A robot's dust bin also houses its fan. x, y count from the robot's centre (rear positive), z from the floor.

1. It slides in from the rear between walls at x ±90, on 5 mm ledges along them at z 14.5. Its rear follows the 160 mm body radius.
2. Dirt enters at y 60: x -70 to 60, z 36 to 48.5. A rubber flap, bonded inside above this mouth, shuts it when the fan stops. It holds 0.25 litres.
3. The filter, 100 x 46 x 10 mm with a felt frame, stands upright and lifts out.
4. The impeller, 46 mm across, turns at (-25.5, 128.9), z 17.3 to 27.9, under a deck with its underside at z 28.5, a 26 mm inlet, screw holes at (±62, 114) and 5.5 mm holes for the rear cover's four screw bosses. Air leaves rearward.
5. Covers lie at z 74.5. The rear one has screw holes at (±79, 112), (±52.5, 139.5), in seats that reach down to z 72, and a central trough, 21.4 mm wide at z 74.5 and 20.9 mm at its foot, z 69.5. The front one has snap tongues at both sides, with barbs 5 mm wide at y 76, z 59.5.
6. 50,000 yearly.

The bin is one ABS moulding, open at the top, with 2.6 mm side walls and a 2 mm floor. Its sides are at x ±89.4, so it slides in with 0.6 mm of room each side.

A partition near y 102 parts dirt from fan. The dirt side is about 173 x 29 mm and 58 mm deep; with the corners beside the filter that makes about 0.3 litres, of which about 0.1 lies below the mouth. The flap keeps what lies higher from falling back out. Rails hold the filter before a window in the partition, so air must pass the filter to reach the fan. The filter stands on a rib at z 28.8 and reaches z 74.8, so the lid squeezes its felt frame by 0.3 mm and closes the gap above it.

The fan's deck rests on a ledge 0.9 mm wide all round and on two screw bosses. Cement on the ledge, and round the four cover bosses that rise through the deck, seals it. Below, air leaves through 18 slots of 4 x 9 mm, which narrow inward to 3.8 x 8.8 mm. Their 600 mm² there exceed the inlet's 531 mm², so the outlet doesn't choke the fan.

Slides in the injection mould form the mouth, the slots and the windows for the lid's tongues.

The model, in FreeCAD:

```python
"""Bin."""

import FreeCAD as App
import Part
from FreeCAD import Vector
from math import atan2, cos, degrees, radians, sin, sqrt, tan


def both(*points):
    """Each point on the left side, then on the right."""
    return [(side * x, y) for x, y in points for side in (1, -1)]


def lean(height, draft=None):
    """What the draft takes off a wall of this height."""
    return height * tan(radians(draft or DRAFT))


DRAFT, WALL, THIN = 0.6, 3, 2
SHUT_OFF = 3  # the lean of an edge along which cavity and core shut
SMALL_PILOT = 1.7
SMALL_BOSS = 4.6
PLAY = 0.2
SIDES = (1, -1)
BODY_R = 160
FLOOR = 11.5
FLOOR_TOP = FLOOR + WALL
MOUTH = (-70, 60, 36, 48.5)
BIN_HALF, BIN_FRONT, BIN_TOP, BIN_WALL, PARTITION_Y = 89.4, 59.8, 74.5, 2.6, 102
BIN_FLOOR = FLOOR_TOP + THIN
BIN_CORNER = 2.2
FAN_AT = (-25.5, 128.9)
FAN_DECK_Z = 28.5
FAN_SCREWS, FAN_COVER_SCREWS = both((62, 114)), both((79, 112), (52.5, 139.5))
DECK_LEDGE = 0.9
PARTITION_BACK = PARTITION_Y + 2.1
FILTER_SIZE, FILTER_Z = (100, 10, 46), 28.8
SNAP_Y = 76
SNAP_Z = 59.5
SNAP_W = 5
VENTS, VENT_Z = [s * x for x in range(14, 71, 7) for s in SIDES], (17.5, 26.5)
LATCH_W = 16
LATCH_FLOOR = 71.5


def disc(d, at, z0, z1):
    """A round peg, d wide at z0, that narrows by the draft toward z1."""
    height = abs(z1 - z0)
    return Part.makeCone(d / 2, d / 2 - lean(height), height, Vector(at[0], at[1], z0), Vector(0, 0, z1 - z0))


def rect(x0, x1, y0, y1, z0, z1, draft=DRAFT):
    """A block with this rectangle at z0 that narrows by the draft toward z1."""
    height = abs(z1 - z0)
    t = lean(height, draft)
    top, bottom = (0, t) if z0 > z1 else (t, 0)
    block = Part.makeWedge(x0 + top, 0, y0 + top, y0 + bottom, x0 + bottom,
                           x1 - top, height, y1 - top, y1 - bottom, x1 - bottom)
    block.Placement = App.Placement(Vector(0, 0, max(z0, z1)), App.Rotation(Vector(1, 0, 0), -90))
    return block


def rounded(arcs, z0, z1):
    """A block that narrows by the draft toward z1. Its outline at z0 is these arcs
    (x, y, radius, first angle, last angle), counterclockwise, and the lines between them."""
    t = lean(abs(z1 - z0))

    def point(arc, angle, z):
        r = arc[2] - (t if z == z1 else 0)
        return Vector(arc[0] + r * cos(radians(angle)), arc[1] + r * sin(radians(angle)), z)

    faces, rims = [], {z0: [], z1: []}
    for arc, following in zip(arcs, arcs[1:] + arcs[:1]):
        x, y, r, a, b = arc
        slope = Part.makeLine(point(arc, a, z0), point(arc, a, z1))
        faces.append(slope.revolve(Vector(x, y, 0), Vector(0, 0, 1), b - a))
        for z, rim in rims.items():
            rim.append(Part.Arc(point(arc, a, z), point(arc, (a + b) / 2, z), point(arc, b, z)).toShape())
        start = {z: point(arc, b, z) for z in rims}
        end = {z: point(following, following[3], z) for z in rims}
        if start[z0].distanceToPoint(end[z0]) > 1e-6:
            faces.append(Part.Face(Part.makePolygon([start[z0], end[z0], end[z1], start[z1], start[z0]])))
            for z, rim in rims.items():
                rim.append(Part.makeLine(start[z], end[z]))
    faces += [Part.Face(Part.Wire(rim)) for rim in rims.values()]
    return Part.Solid(Part.Shell(faces))


def level(shape, z):
    """The edges that lie at this height."""
    return [e for e in shape.Edges if all(abs(v.Z - z) < 1e-4 for v in e.Vertexes)]


def pilots(d, at, mouth, floor):
    """Cored holes for tapping screws."""
    return [disc(d + 0.06, point, mouth, floor) for point in at]


def bin_inside(z):
    return BIN_WALL + lean(BIN_TOP - z)


def dirt_room():
    half, taper, r = BIN_HALF - BIN_WALL, lean(BIN_TOP - BIN_FLOOR), BIN_CORNER
    x, y0, y1 = half - r, BIN_FRONT + BIN_WALL + r, PARTITION_Y - 0.5 + taper - r
    arcs = [(x, y0, r, -90, 0), (x, y1, r, 0, 90), (-x, y1, r, 90, 180), (-x, y0, r, 180, 270)]
    return rounded(arcs, BIN_TOP, BIN_FLOOR)


def fan_room(wall, front, r, z0, z1):
    """The fan's chamber, so far inside the bin's outline, from this front to the round rear wall."""
    x = BIN_HALF - wall - r
    y = sqrt((BODY_R - wall - r) ** 2 - x ** 2)
    angle = degrees(atan2(y, x))
    arcs = [
        (x, front + r, r, -90, 0),
        (x, y, r, 0, angle),
        (0, 0, BODY_R - wall, angle, 180 - angle),
        (-x, y, r, 180 - angle, 180),
        (-x, front + r, r, 180, 270),
    ]
    return rounded(arcs, z0, z1)


def bin_ports(side):
    if side < 0:
        x0, x1, z0, z1 = MOUTH
        port = Part.makeBox(x1 - x0, BIN_WALL + 1.6, z1 - z0, Vector(x0, BIN_FRONT - 1, z0))
        return [port.makeFillet(2, [e for e in port.Edges if e.BoundBox.YLength > 1])]
    z0, z1 = VENT_Z
    t = lean(7.5, 1)
    ports = []
    for x in VENTS:
        rim = sqrt(BODY_R ** 2 - x ** 2)
        ports.append(Part.makeWedge(x - 2 + t, rim - 6, z0 + t, z0, x - 2,
                                    x + 2 - t, rim + 1.5, z1 - t, z1, x + 2))
    return ports


def snap_windows():
    depth, w, h = BIN_WALL + 1.6, SNAP_W + 0.8, 2.2
    middle = BIN_HALF + 1 - depth / 2
    return [Part.makeBox(depth, w, h, Vector(s * middle - depth / 2, SNAP_Y - w / 2, SNAP_Z - h / 2)) for s in SIDES]


def latch_notch():
    half = (LATCH_W + 6.3) / 2
    return rect(-half, half, BODY_R - 10, BODY_R + 10, BIN_TOP + 1, LATCH_FLOOR - THIN - PLAY, SHUT_OFF)


def make_bin():
    w, d, h = FILTER_SIZE
    front = PARTITION_Y - d - 0.4
    taper = lean(BIN_TOP - BIN_FLOOR)
    p = disc(2 * BODY_R, (0, 0), BIN_TOP, FLOOR_TOP).common(
        rect(-BIN_HALF, BIN_HALF, BIN_FRONT, 200, BIN_TOP, FLOOR_TOP))
    # The dirt's room and the fan's, with the partition between them
    p = p.cut(dirt_room())
    p = p.makeFillet(BIN_WALL / 2, level(p, BIN_FLOOR))
    p = p.cut(fan_room(BIN_WALL, PARTITION_BACK - taper, BIN_CORNER, BIN_TOP, FAN_DECK_Z))
    p = p.cut(rect(4 - w / 2, w / 2 - 4, front, PARTITION_Y + 3, BIN_TOP, FILTER_Z + 4))
    ribs = []
    for s in SIDES:
        x = w / 2 - 0.2
        for inner, rear in ((x, PARTITION_Y + 1), (x - 4, front + 0.2)):
            x0, x1 = sorted((s * inner, s * (x + 2.5)))
            ribs.append(rect(x0, x1, front - 2.3, rear, BIN_FLOOR, BIN_TOP - 3))
    ribs.append(rect(-w / 2 - 1, w / 2 + 1, front + 3, front + 4.8, BIN_FLOOR, FILTER_Z))
    p = p.fuse(ribs).removeSplitter()
    # The deck is cemented on a ledge all round. Under it the impeller blows to both sides, between partition and rear wall.
    p = p.cut(fan_room(bin_inside(FAN_DECK_Z) + DECK_LEDGE, PARTITION_BACK - lean(FAN_DECK_Z - BIN_FLOOR) + DECK_LEDGE,
                       BIN_CORNER - 0.5, FAN_DECK_Z, BIN_FLOOR))
    p = p.makeFillet(0.9, [e for e in level(p, BIN_FLOOR) if e.CenterOfMass.y > PARTITION_Y])
    bosses = [Part.makeCylinder(2.5, 0.5, Vector(*FAN_AT, BIN_FLOOR))]  # stops the impeller from slipping down off the motor's shaft
    bosses += [disc(SMALL_BOSS, at, BIN_FLOOR, FAN_DECK_Z) for at in FAN_SCREWS]
    bosses += [disc(SMALL_BOSS + 1, at, BIN_FLOOR, BIN_TOP - 2.5) for at in FAN_COVER_SCREWS]
    p = p.fuse(bosses).removeSplitter()
    p = p.cut(pilots(SMALL_PILOT, FAN_SCREWS, FAN_DECK_Z, BIN_FLOOR)
              + pilots(SMALL_PILOT, FAN_COVER_SCREWS, BIN_TOP - 2.5, BIN_TOP - 18))
    p = p.cut([latch_notch(), *bin_ports(1), *bin_ports(-1), *snap_windows()])
    return p.removeSplitter()


result = make_bin()
Part.show(result)
```
